Heat from a vacuum pump's motor and magnets collects in its aluminium base. This part leads it from the base's flange into a water tube. Depths are below the flange's underside; angles are seen from above.

- Base: flange 245 mm across, above a round body of 200 mm; M3 threads on 226 mm every 45°, but none at 225°.
- Water tube: stainless, 7.94 mm outside, one loop of 105 mm radius directly under the flange. It leaves the circle 31.7° to either side of 225°, runs on straight and then bends down.
- The tube carries 1 to 3 l/min at 5 to 30 °C.
- Nothing may stand out beyond the flange.
- Surroundings 0 to 40 °C; the tube stays in this part for life.
- Quantity: 400 a year.

A round tube held against a flat flange touches it along a line only, which passes little heat. I therefore bed the tube in an aluminium ring that lies flat on the flange. 6061-T6 conducts well and turns easily.

The ring is 10 mm thick, 200.3 mm inside and 236 mm outside. Its bed is a U-shaped groove 8.04 mm wide and deep, open at the top, so the bent loop can simply be laid in. The 0.1 mm of play is filled with heat-conducting epoxy. The tube ends 0.05 mm below the ring's face and cannot hold it off the flange. Under the groove 2 mm of metal remains.

A 110 mm gap at 225° lets the tube's two legs turn down; a closed ring would be in their way. It opens where the tube leaves its circle, so nearly the whole loop stays bedded.

Seven countersunk M3 holes outside the groove pull the ring flat.

The part in build123d (millimetres):

```python
"""Cooling ring, the way up it sits in the pump: z = 0 is its underside, and its top at z = 10 lies on the flange's underside."""

from build123d import *

EDGE = 0.3  # broken corners of turned pieces
CLEAR = {3: 3.4, 4: 4.5, 5: 5.5, 8: 9}
COUNTERSINK = 6.8  # for M3
BASE_D = 200
WATER_D = 7.938
WATER_AT = 225
LOOP_R = 105
COOLING_D, COOLING_T, COOLING_GAP = 236, 10, 110
COOLING_HOLES, BED = (226, 7, WATER_AT + 45, 315), WATER_D + 0.1  # screws at every 45 degrees but in the gap; the tube's groove


def circle_of(holes):
    return PolarLocations(holes[0] / 2, *holes[1:])


def section(points, origin=0, edge=EDGE, seam=None):
    """Half section (radius, height) of a turned piece, anticlockwise, with its outer corners broken, except at the height of a seam."""
    out = []
    for a, b, c in zip(points[-1:] + points, points, points[1:] + points[:1]):
        back, on = Vector(a) - Vector(b), Vector(c) - Vector(b)
        outer = b[0] > 0 and b[1] != seam and on.cross(back).Z > 0 and abs(on.dot(back)) < 1e-6 and min(on.length, back.length) > 3 * edge
        out += [Vector(b) + way.normalized() * edge for way in (back, on)] if outer and edge else [Vector(b)]
    return [(round(p.X, 4), round(p.Y - origin, 4)) for p in out]


def ring(inside, outside, length, edge=EDGE):
    return section([(inside / 2, 0), (outside / 2, 0), (outside / 2, length), (inside / 2, length)], edge=edge)


def turned(points):
    with BuildPart() as piece:
        with BuildSketch(Plane.XZ):
            Polygon(*points, align=None)
        revolve()
    return piece.part


COOLING_RING = ring(BASE_D + 0.3, COOLING_D, COOLING_T)


def at(z, angle=0):
    return Location((0, 0, z), (0, 0, angle))


def around(holes, z, below=False):
    return [Pos(place.position) * at(z) * Rot(180 * below, 0, 0) for place in circle_of(holes)]


with BuildPart() as cooling_ring:  # the tube is potted in it; it is screwed flat against the base flange over heat-conducting paste
    add(turned(COOLING_RING))
    with BuildSketch(Plane.XZ), Locations((LOOP_R, COOLING_T)):
        SlotCenterToCenter(BED, BED, rotation=90)
    revolve(mode=Mode.SUBTRACT)
    with BuildSketch(), Locations(Rot(0, 0, WATER_AT)):
        Rectangle(COOLING_D, COOLING_GAP, align=(Align.MIN, Align.CENTER))
    extrude(amount=COOLING_T, mode=Mode.SUBTRACT)
    with Locations(*around(COOLING_HOLES, 0, True)):
        CounterSinkHole(CLEAR[3] / 2, COUNTERSINK / 2, counter_sink_angle=90)

result = cooling_ring.part
```
